- Sits under the head of each bolt that holds a robot's suspension frame to its hull.
- Bolt: M14 socket head, class 8.8, tightened to 135 N m. Head 21 mm across and 14 mm high.
- Frame plate: 4.8 mm structural steel, with a 20.3 mm hole on the bolt's axis. The hole is that large because a spacer's spigot enters it from behind and stops 0.8 mm below the plate's outer face.
- The bolt must keep its preload through years of shocks.
- Stones, mud and hosing.
- 360 a year.

A 21 mm head over a 20.3 mm hole has a rim of only 0.35 mm to bear on, so the bolt needs a bridge. At 135 N m it pulls about 135 / (0.18 x 0.014) = 54 kN.

The collar is turned from S355 bar, 37 mm in diameter with a 15 mm bore. On the plate it bears on some 717 mm², or 75 MPa. Its floor is 5 mm thick. Shear round the head's edge is 54,000 / (π x 21 x 5) = 164 MPa, below the steel's shear yield of about 205 MPa.

The fillet under an M14 socket head may be up to 15.7 mm across, 0.7 mm more than the bore, so the head would ride on a sharp edge there, which then crushes and lets preload go. The collar also hangs on the bolt, 0.5 mm off centre, so the fillet can reach 0.5 + 0.35 = 0.85 mm past the bore's wall. A chamfer of 1 mm x 45° at the floor's upper face clears it, and opens the bore to 17 mm there. The head's flat seat may be only 20.2 mm across, which leaves it some 93 mm² to bear on, or 580 MPa. S355 takes about 760 MPa under a bolt's head.

Round the floor stands a rim, 11 mm high overall, which keeps the floor from dishing. The recess is 23 mm wide, so the head drops 6 mm into it, and the bolt's socket stays open to the key. The collar is coated, but both seats are masked, since paint under a clamped face creeps and lets preload go.

CAD program (build123d, mm):

```python
"""Bolt collar."""

import math
from build123d import *

SHEET = 3.04
PLATE = 4.76
HEAVY = 19.05
CLEAR = {3: 3.4, 4: 4.5, 5: 5.5, 6: 6.6, 8: 9, 14: 15}  # clearance holes
HALF = 275
GAUGE = 754
COLLAR_FLOOR = 5  # under the head of each frame bolt, M14 class 8.8 at 135 N m
SHIM = 0.61
FRAME_GAP, CHEEK_GAP = 50, 35
SLIDER_GAP = CHEEK_GAP - 2 * (PLATE + SHIM)
FRAME_OUT = FRAME_GAP / 2 + PLATE
PIN_D, BUSH_D, BOSS_D, BOSS_HALF = 16, 18, 26, 23.8
JOURNAL_D, FRONT_BUSH_D, FRONT_BOSS_D, FRONT_BOSS_HALF = 30, 34, 44, 22.8  # flanged bushes to ISO 3547, H7 in the boss and f7 on the sleeve
WHEEL_BEARING = (15, 35, 15.9, 21.4)  # 3202: bore, outside, width, inner ring
SEAT_U = 37
HUB_U = 68
HUB_R = 30
CAP_T = 4
TUBE_D = 20
AXLE_D = 15.875
TUBE_BORE = 16
NUT_U = SEAT_U + WHEEL_BEARING[2]
JOURNAL_FIT = 0.015
HUB_FIT = 0.03  # H6 on p5: the sprocket's hub is pressed on
DRIVE_BEARING = (40, 80, 18, 52)  # 6208
BEARING_W = (6, 46)
SEAL_W = 65.5
CARTRIDGE_L = 75
SPIGOT_D = 90
SPIGOT_L = 10
FLANGE_T = 12
FLANGE_R = 68
DOUBLER_T = 7.5
FLANGE_W = DOUBLER_T + FLANGE_T
SPROCKET_W = GAUGE / 2 - HALF
HUB_W = (77, 127)
HUB_D = 35
HUB_FLANGE = 12
SLEEVE_D = 57
QUILL_W, QUILL_D = (-75, -5), 32


def polar(start, length, angle):
    return (start[0] + length * math.cos(math.radians(angle)), start[1] + length * math.sin(math.radians(angle)))


def heading(a, b):
    """Direction of the line that touches circles a and b (x, y, radius) and keeps them on its left; a negative radius lies on its right."""
    return math.degrees(math.atan2(b[1] - a[1], b[0] - a[0]) + math.asin((a[2] - b[2]) / math.dist(a[:2], b[:2])))


def chamfered(section):
    """The points of a turned section; (r, z, c) is a corner with a chamfer of c."""
    points = []
    for k, p in enumerate(section):
        for other in (section[k - 1], section[(k + 1) % len(section)]) if len(p) == 3 else (None,):
            points.append(polar(p, p[2], heading((*p[:2], 0), (*other[:2], 0))) if other else p)
    return points


def turned(section):
    return Plane.XZ * Face(Wire.make_polygon(chamfered(section)))


def both_ends(half):
    """A section that is the same either side of z = 0, from its upper half."""
    return [*half, *[(p[0], -p[1], *p[2:]) for p in half[::-1]]]


def axle_tube(gap):
    return both_ends([(12.25, gap / 2, 0.3), (TUBE_D / 2, gap / 2), (TUBE_D / 2, SEAT_U, 0.3), (TUBE_BORE / 2, SEAT_U, 0.3)])


def frame_tube(radius):
    return both_ends([(radius, FRAME_GAP / 2, 0.5), (TUBE_D / 2, FRAME_GAP / 2), (TUBE_D / 2, FRAME_OUT - 0.76, 0.5), (CLEAR[14] / 2, FRAME_OUT - 0.76, 0.5)])


def front_boss(bore):
    return both_ends([(24.5, CHEEK_GAP / 2, 0.3), (FRONT_BOSS_D / 2, CHEEK_GAP / 2), (FRONT_BOSS_D / 2, FRONT_BOSS_HALF, 0.3), (FRONT_BUSH_D / 2 + 2, FRONT_BOSS_HALF),
                      (bore / 2, FRONT_BOSS_HALF - 2 - (FRONT_BUSH_D - bore) / 2)])


PIN_R, PIN_END = PIN_D / 2 - 0.02, -FRAME_OUT - 20
AXLE_END = HUB_U + 0.5
AXLE_SEAT = NUT_U - 0.9
SECTIONS = {
    "pivot pin": [(0, PIN_END), (6, PIN_END, 1.2), (6, -FRAME_OUT), (PIN_R, -FRAME_OUT, 0.5), (PIN_R, FRAME_OUT), (6, FRAME_OUT), (6, FRAME_OUT + SHEET, 0.5), (0, FRAME_OUT + SHEET)],
    "pivot boss": both_ends([(15.5, CHEEK_GAP / 2, 0.3), (BOSS_D / 2, CHEEK_GAP / 2), (BOSS_D / 2, BOSS_HALF, 0.3), (BUSH_D / 2, BOSS_HALF, 0.8)]),
    "arm tube": axle_tube(CHEEK_GAP),
    "slider tube": axle_tube(SLIDER_GAP),
    "roller tube": axle_tube(FRAME_GAP),
    "frame spacer": frame_tube(14),
    "pivot sleeve": frame_tube(JOURNAL_D / 2 - 0.015),
    "front boss": front_boss(FRONT_BUSH_D),
    "clamp spacer": both_ends([(9, SLIDER_GAP / 2, 0.3), (4.2, SLIDER_GAP / 2)]),
    "bolt collar": [(CLEAR[14] / 2, 0), (18.5, 0, 0.3), (18.5, 11, 2), (11.5, 11, 0.3), (11.5, COLLAR_FLOOR), (CLEAR[14] / 2, COLLAR_FLOOR, 1)],  # the bore's chamfer clears the fillet under the bolt's head
    "axle": both_ends([(AXLE_D / 2, SEAT_U - 1), (7.5, SEAT_U - 1), (7.5, AXLE_SEAT, 0.5), (6, AXLE_SEAT), (6, AXLE_END, 1.2), (0, AXLE_END)]),
    "hub cap": [(14.5, NUT_U), (17.65, NUT_U, 0.5), (17.65, HUB_U), (HUB_R, HUB_U), (HUB_R, HUB_U + CAP_T, 0.8), (0, HUB_U + CAP_T), (0, HUB_U + 1.5), (14.5, HUB_U + 1.5)],
}
HUB_FACE = SPROCKET_W + HEAVY / 2
SHAFT_END = HUB_W[1] - 0.5
JOURNAL_R, BORE_R, BEARING_B = (DRIVE_BEARING[0] + JOURNAL_FIT) / 2, DRIVE_BEARING[1] / 2, DRIVE_BEARING[2]
HUB_SEAT_R = (HUB_D + HUB_FIT) / 2
SECTIONS |= {
    "drive shaft": [(0, QUILL_W[0]), (QUILL_D / 2 - 0.01, QUILL_W[0], 1), (QUILL_D / 2 - 0.01, QUILL_W[1]), (JOURNAL_R, QUILL_W[1], 1), (JOURNAL_R, BEARING_W[0] + BEARING_B), (24, BEARING_W[0] + BEARING_B, 0.5),
                    (24, BEARING_W[1], 0.5), (JOURNAL_R, BEARING_W[1]), (JOURNAL_R, HUB_W[0], 1), (HUB_SEAT_R, HUB_W[0]), (HUB_SEAT_R, SHAFT_END, 1), (0, SHAFT_END)],
    "cartridge": [(BORE_R, -SPIGOT_L, 1), (SPIGOT_D / 2 - 0.025, -SPIGOT_L, 1), (SPIGOT_D / 2 - 0.025, DOUBLER_T), (FLANGE_R, DOUBLER_T, 0.5), (FLANGE_R, FLANGE_W, 1), (48, FLANGE_W), (48, CARTRIDGE_L, 3), (25, CARTRIDGE_L), (25, SEAL_W + 7), (31, SEAL_W + 7),
                  (31, BEARING_W[1] + BEARING_B, 0.5), (BORE_R, BEARING_W[1] + BEARING_B)],
    "bearing spacer": [(36.5, BEARING_W[0] + BEARING_B), (BORE_R - 0.1, BEARING_W[0] + BEARING_B, 0.5), (BORE_R - 0.1, BEARING_W[1], 0.5), (36.5, BEARING_W[1])],
    "sprocket hub": [(HUB_D / 2, HUB_W[0], 0.5), (SLEEVE_D / 2 - 0.025, HUB_W[0], 1), (SLEEVE_D / 2 - 0.025, HUB_FACE), (52, HUB_FACE, 0.5), (52, HUB_FACE + HUB_FLANGE, 2), (27, HUB_FACE + HUB_FLANGE), (27, HUB_W[1], 0.5), (HUB_D / 2, HUB_W[1], 0.5)],
}
name = "bolt collar"

with BuildPart() as piece:
    revolve(turned(SECTIONS[name]), Axis.Z)

result = piece.part
```
